This is the platform and base of a sack truck: it slides under 400 x 300 mm crates, long side across, and carries 1,500 N spread over it when lifted, 1.5 times that at rest, or 785 N at its front edge from goods spread over a lowered folding nose. Measured from the truck's middle, the floor and the axes of the two uprights, it holds those 30 mm tubes standing at 180 mm each side, and needs an upright face 15 mm behind their axes that backs them and the nose's 20 mm hinge tube; this face takes four M8 bolts 46 mm up, at 90.5 and 119.5 mm each side. Two 18 mm bars at 52 mm and two 30 mm wide struts at 145 mm each side meet its rear; it lives outdoors, and 20,000 are needed a year.

The plate has to be thin at the front and stiff at the root, so it is one 4 mm S355 sheet with its rear edge bent up. It is pierced and blanked in a die, then bent.

It is 424 mm wide for the 400 mm crate and reaches 250 mm ahead of the uprights' axes, well past the crate's centre. The flange is 57 mm high, which leaves 6.5 mm above the 9 mm bolt holes. The inside bend radius is 8 mm, two thicknesses.

That bend would foul the uprights' heels. Two windows, 28 mm wide, clear them and let water out. They leave 368 mm of section, where 1,500 N at 140 mm gives 214 MPa, or 321 MPa at the overload. S235 would yield; S355 holds there, but at the overload it yields slightly beside the uprights, where the stress peaks. The front corners are rounded to 30 mm.

The part in FreeCAD (millimetres):

```python
"""Toe plate."""

import math

import FreeCAD as App
import Part
from FreeCAD import Vector

PLATE_W, PLATE_T, PLATE_FRONT, PLATE_CORNER = 424, 4, 250, 30  # thickness for 150 kg on the lifted plate
FLANGE_H, FLANGE_R, FLANGE_CORNER = 57, 8, 3
DRAIN_W, DRAIN_Y, DRAIN_Z, DRAIN_R = 28, 7.5, 12, 2  # windows through the bend clear and drain the uprights' heels
UPRIGHT_D = 30
UPRIGHT_X = 180
FLANGE_Y = UPRIGHT_D / 2
HEEL_Y = FLANGE_Y + PLATE_T
STRAP_X = 105
BOLT_Z = 46
BOLT_PITCH = 29
BOLT_HOLE = 9
BOLT_XS = [side * STRAP_X + hole * BOLT_PITCH / 2 for side in (-1, 1) for hole in (-1, 1)]


def front_corners(shape, y):
    """Upright edges in the front face at y."""
    return [e for e in shape.Edges if e.BoundBox.XLength < 0.001 and e.BoundBox.YMax < y + 0.001]


def top_corners(shape, z):
    """Edges along Y in the top face at z."""
    return [e for e in shape.Edges if e.BoundBox.XLength < 0.001 and e.BoundBox.ZMin > z - 0.001]


def profile_point(y, z):
    return Vector(-PLATE_W / 2, y, z)


def bend_arc(radius, start, end):
    """Quarter arc about the centre of the bend."""
    d = radius * math.sqrt(0.5)
    middle = profile_point(FLANGE_Y - FLANGE_R + d, PLATE_T + FLANGE_R - d)
    return Part.Arc(start, middle, end).toShape()


front_bottom = profile_point(-PLATE_FRONT, 0)
outer_start = profile_point(FLANGE_Y - FLANGE_R, 0)
outer_end = profile_point(HEEL_Y, PLATE_T + FLANGE_R)
top_outer = profile_point(HEEL_Y, FLANGE_H)
top_inner = profile_point(FLANGE_Y, FLANGE_H)
inner_start = profile_point(FLANGE_Y, PLATE_T + FLANGE_R)
inner_end = profile_point(FLANGE_Y - FLANGE_R, PLATE_T)
front_top = profile_point(-PLATE_FRONT, PLATE_T)

profile = Part.Wire([
    Part.LineSegment(front_bottom, outer_start).toShape(),
    bend_arc(FLANGE_R + PLATE_T, outer_start, outer_end),
    Part.LineSegment(outer_end, top_outer).toShape(),
    Part.LineSegment(top_outer, top_inner).toShape(),
    Part.LineSegment(top_inner, inner_start).toShape(),
    bend_arc(FLANGE_R, inner_start, inner_end),
    Part.LineSegment(inner_end, front_top).toShape(),
    Part.LineSegment(front_top, front_bottom).toShape(),
])
plate = Part.Face(profile).extrude(Vector(PLATE_W, 0, 0))
plate = plate.makeFillet(PLATE_CORNER, front_corners(plate, -PLATE_FRONT))
plate = plate.makeFillet(FLANGE_CORNER, top_corners(plate, FLANGE_H))

for x in BOLT_XS:
    bolt = Part.makeCylinder(BOLT_HOLE / 2, PLATE_T, Vector(x, FLANGE_Y, BOLT_Z), Vector(0, 1, 0))
    plate = plate.cut(bolt)

window = Part.makeBox(DRAIN_W, HEEL_Y, DRAIN_Z, Vector(-DRAIN_W / 2, DRAIN_Y, 0))
drain = window.makeFillet(DRAIN_R, front_corners(window, DRAIN_Y)).common(
    window.makeFillet(DRAIN_R, top_corners(window, DRAIN_Z))
)
for s in (-1, 1):
    plate = plate.cut(drain.translated(Vector(s * UPRIGHT_X, 0, 0)))

result = plate
Part.show(result)
```
